Each of 200,000 motors a year has to show its type and lot on one side of its core, readable for the life of the machine. The side is a flat of bare sheet edges under paint, 25.9 mm wide and 16.5 mm high, recessed 0.1 mm behind the metal caps above and below it; the motor slides into a close pocket, and the core can come near the winding's 135 °C at worst.

The pocket is close, so the label should not stand out past the caps. Self-adhesive polyester 0.1 mm thick ends level with them and is not scraped off when the motor slides in. Polyester also stands the heat better than paper or vinyl.

At 25 × 12.7 mm it stays on the flat, with 0.45 mm to spare at each side, and doesn't bend round the core's corners, where it would start to lift. The corners have a radius of 1.5 mm for the same reason: a sharp corner peels first.

A steel-rule die cuts the outline from the roll.

CAD program (CadQuery, mm):

```python
"""Label."""

import cadquery as cq

LABEL_W, LABEL_H, LABEL_R, LABEL_T = 25, 12.7, 1.5, 0.1

label = (
    cq.Workplane("XY")
    .box(LABEL_W, LABEL_H, LABEL_T, centered=(True, True, False))
    .edges("|Z")
    .fillet(LABEL_R)
)

result = label
```
